In the door of a wafer pod, this part turns the rotation of a key-driven disc into a straight 10 mm pull on a locking bolt. Measure from the disc's axis and the cover's inner face, in the locked position. The disc has a radius of 37 mm and lies 3.6 to 6.6 mm behind the cover; its spiral slot, 5.5 mm wide, starts 29 mm from the axis and ends at 19 mm. A collar of 12.2 mm radius surrounds the axis. Ribs on the cover, 14.4 mm apart, guide the part at 37 and 70 mm. The bolt is 10 mm wide and must be able to rock by a little over 1 degree: it offers a 3 mm round saddle 98 mm out, 7.5 mm behind the cover, and a slot 5.4 mm wide and 3.4 mm deep leading to it and on to 2.5 mm past its centre. The pull is 40 N. No grease is allowed. Yearly need: 80,000.

It slides and turns dry, beside wafers, so I mould it in unfilled PEEK, which wears little without grease.

Under the disc only 3.6 mm is free. There the link is a plate 3 mm thick, with 0.2 mm to the cover and 0.4 mm to the disc. From 48 mm out it grows to 8.8 mm deep; drawn in by 10 mm, that step still clears the disc's rim by 1 mm. The deep part is cored to a trough with 2.2 mm sides, so that it doesn't sink. It is 14 mm wide, 0.2 mm free of each guide rib.

A pin 5.2 mm across and 3.4 mm long runs in the spiral slot. Even with 40 N at its very end, its root sees 40 x 3.4 / 13.5 = 10 MPa.

A rod of 5 x 3 mm reaches to the bolt and ends in a cross pin, 2.8 mm thick and 9.6 mm long, on which the bolt rocks. The rod carries 40 / 15 = 2.7 MPa.

CAD program (build123d, mm):

```python
"""Latch link. y runs from the disc's axis out to the bolt; z = 0 is the cover's outer face, 3 mm in front of its inner face."""

from math import radians, tan
from build123d import *

DRAFT = 0.6
PLAY = 0.2
CUT = Mode.SUBTRACT
STANDING = (Align.CENTER, Align.CENTER, Align.MIN)
SEAT = 2.5
SKIN = 3
ROTOR_R = 37
DISC_Z = 6.6
CAM_OUT = 29
STROKE = 10
CAM_PIN = 5.2
LINK_W, LINK_START, LINK_END, ROD_W, TIP_PIN, TIP_PIN_D = 14, 25, 80, 5, 98, 3
TIP_W = 10
TIP_Z = 9
PIVOT = Pos(0, TIP_PIN, TIP_Z + TIP_PIN_D / 2)
LINK_BACK = [(0, 2 * SKIN + PLAY), (ROTOR_R + STROKE + 1, 2 * SKIN + PLAY), (ROTOR_R + STROKE + 6, TIP_Z + SKIN)]  # along it, depth


def lean(height, angle=DRAFT):
    return height * tan(radians(angle))


def peg(d, z0, z1, mode=Mode.ADD, draft=DRAFT):
    """A round boss or cored hole, d across at z0, that narrows toward z1."""
    h = abs(z1 - z0)
    with Locations(Pos(0, 0, z0) * Rot(180 * (z1 < z0), 0, 0)):
        Cone(d / 2, d / 2 - lean(h, draft), h, align=STANDING, mode=mode)


def block(length, width, z0, z1, mode=Mode.ADD, draft=DRAFT, ramp=0):
    """A pad or pocket of that size at z0, that narrows toward z1; a ramp bevels its +x end."""
    h = abs(z1 - z0)
    e = lean(h, draft)
    with Locations((0, 0, z0)):
        Wedge(length, h, width, e, e, length - e - ramp, width - e, (90 if z1 > z0 else -90, 0, 0), (Align.CENTER, Align.MIN, Align.CENTER), mode)


front, (ribs, back), (_, rod_back) = SKIN + PLAY, *LINK_BACK[1:]
with BuildPart() as link:
    with Locations((0, (LINK_START + LINK_END) / 2)):
        block(LINK_W, LINK_END - LINK_START, rod_back, front)
    with BuildSketch(Plane.YZ):  # clears the rotor
        Polygon(*LINK_BACK, (0, rod_back), align=None)
    extrude(amount=LINK_W, both=True, mode=CUT)
    with Locations((0, (ribs - 2 + LINK_END - SEAT) / 2)):
        block(LINK_W - 4.4, LINK_END - SEAT - ribs + 2, rod_back, back, CUT)
    with Locations((0, LINK_END - 1, TIP_Z)):
        Box(ROD_W, TIP_PIN + 3 - LINK_END, SKIN, align=(Align.CENTER, Align.MIN, Align.MIN))
    with Locations((0, CAM_OUT)):
        peg(CAM_PIN, back, DISC_Z + SKIN)
        peg(2, DISC_Z + SKIN, back, CUT)
    with Locations(PIVOT):  # the tip rocks on this cross pin
        Cylinder(TIP_PIN_D / 2 - 0.1, TIP_W - 2 * PLAY, rotation=(0, 90, 0))

result = link.part
```
